- One of two beams that carry a cargo box and, at their front ends, the backrest's uprights.
- Datum: the beam's front end and underside, which lies on a plastic body skin.
- M8 bolts come down through the box floor at 185 and 355 mm. Their nuts sit in frame bars, with heads 1.5 mm below the datum. A 16 mm spacer stands on each nut, so that the plastic isn't squeezed; it is cut to suit your part.
- The box floor lies on top, from 140 to 765 mm. A sill, 40 mm high, hangs under it from 735 to 745 mm; the beam must end before it.
- A steel upright, 40 mm wide and 25 mm deep, stands at 24.5 mm.
- Load per beam: 668 N spread over the box floor, 2.5 times that in a jolt; 300 N rearward on the upright, 290 mm up.
- Keep the box low. Outdoors.
- 4,000 a year.

Most of the box hangs behind the rear bolt. On that 410 mm overhang lie 438 N, which bend the beam by 90 Nm, just where the bolt hole weakens it.

I use S355 box tube, 40 x 25 x 2, laid flat to keep the box low, sawn to 725 mm. The upright's 40 x 25 mm foot fits its top and is welded there, 12 mm from the end.

Each bolt position has a 9 mm hole in the top wall and a 16.5 mm hole in the bottom wall. The spacer passes through the bottom and bears under the top wall, so the bolt clamps only metal. With both holes out, about 1,260 mm³ remain: 71 MPa at rest and 178 MPa in a jolt, half of this steel's yield. The upright's push gives about 69 MPa at the front bolt.

The beam is powder-coated after welding.

The part in OpenSCAD (millimetres):

```openscad
// Runner. z runs rearward from the front end, in the middle of the section; y points down, so the underside lies at y = 12.5.

$fn = 96;

BOX_BAR_Y = [1580, 1750];
SPACER_D = 16;
SUPPORT = [40, 25, 2];
RUNNER_Y = [1395, 2120];
eps = 0.01;

function span(pair) = pair[1] - pair[0];

// Box section along z. holes: [diameter, x, z], through along y; near: through the wall at +y only.
module member(section, length, holes = [], near = []) {
    w = section[0];
    h = section[1];
    wall = section[2];

    difference() {
        linear_extrude(length)
            offset(r = wall)
                square([w - 2 * wall, h - 2 * wall], center = true);

        translate([0, 0, -eps])
            linear_extrude(length + 2 * eps)
                square([w - 2 * wall, h - 2 * wall], center = true);

        for (hole = holes)
            translate([hole[1], 0, hole[2]])
                rotate([-90, 0, 0])
                    cylinder(d = hole[0], h = 2 * h, center = true);

        for (hole = near)
            translate([hole[1], 0, hole[2]])
                rotate([-90, 0, 0])
                    cylinder(d = hole[0], h = h);
    }
}

member(
    SUPPORT,
    span(RUNNER_Y),
    holes = [for (y = BOX_BAR_Y) [9, 0, y - RUNNER_Y[0]]],
    near = [for (y = BOX_BAR_Y) [SPACER_D + 0.5, 0, y - RUNNER_Y[0]]]
);
```
